Two of the four guide rollers on a slide's carriage must be adjustable, to take out play. This part holds such a roller's M5 bolt and moves it 0.75 mm either way across the rail.

It sits in a round pocket in the carriage's top, 14 mm in diameter and 8.5 deep. The pocket's floor is 3.5 mm thick with a central 7 mm hole. The M5 × 20 bolt comes up from below, through the roller and a spacer (10 mm together) and the floor.

The fitter sets it from above while the bolt is loose; tightening the bolt must lock it. A flat plate then covers the pocket, so nothing may stand out. The roller pulls along its bolt with up to 50 N. Indoors; 600 a year.

Turning a round plug with an off-centre thread gives a fine, stepless adjustment. The M5 thread lies 0.75 mm off the axis, so half a turn moves the roller through its full 1.5 mm.

The body is 13.95 mm in diameter, which turns freely in the 14 mm pocket without adding much play. At 8 mm high it ends 0.5 mm below the carriage's top. The bolt reaches 6.5 mm into the thread and clamps the pocket's floor between bush and spacer. That friction is the lock.

A slot across the top would run into the thread, so I use two 2 mm holes for a pin spanner, 3 mm deep and 4.8 mm either side of the centre. They leave over 1 mm of metal to the thread and, below the chamfer, to the rim.

It is turned from 303 stainless bar, which holds a thread well and needs no plating on a close fit. A jig sets the offset.

CAD program (build123d, mm):

```python
"""Eccentric bush."""

from build123d import *

EDGE = 0.4  # broken edges and lead-ins
BUSH_D, BUSH_H, THROW, BUSH_PIN_D, BUSH_PIN_R, BUSH_PIN_DEPTH = 14, 8, 0.75, 2, 4.8, 3
BUSH_PLAY = 0.05
DOWN = (Align.CENTER, Align.CENTER, Align.MAX)

with BuildPart() as bush:
    Cylinder((BUSH_D - BUSH_PLAY) / 2, BUSH_H, align=DOWN)
    chamfer(bush.edges().filter_by(GeomType.CIRCLE), EDGE)
    with Locations((THROW, 0)):
        Hole(5 / 2)
    with Locations((0, -BUSH_PIN_R), (0, BUSH_PIN_R)):  # for a pin spanner
        Hole(BUSH_PIN_D / 2, BUSH_PIN_DEPTH)

result = bush.part
```
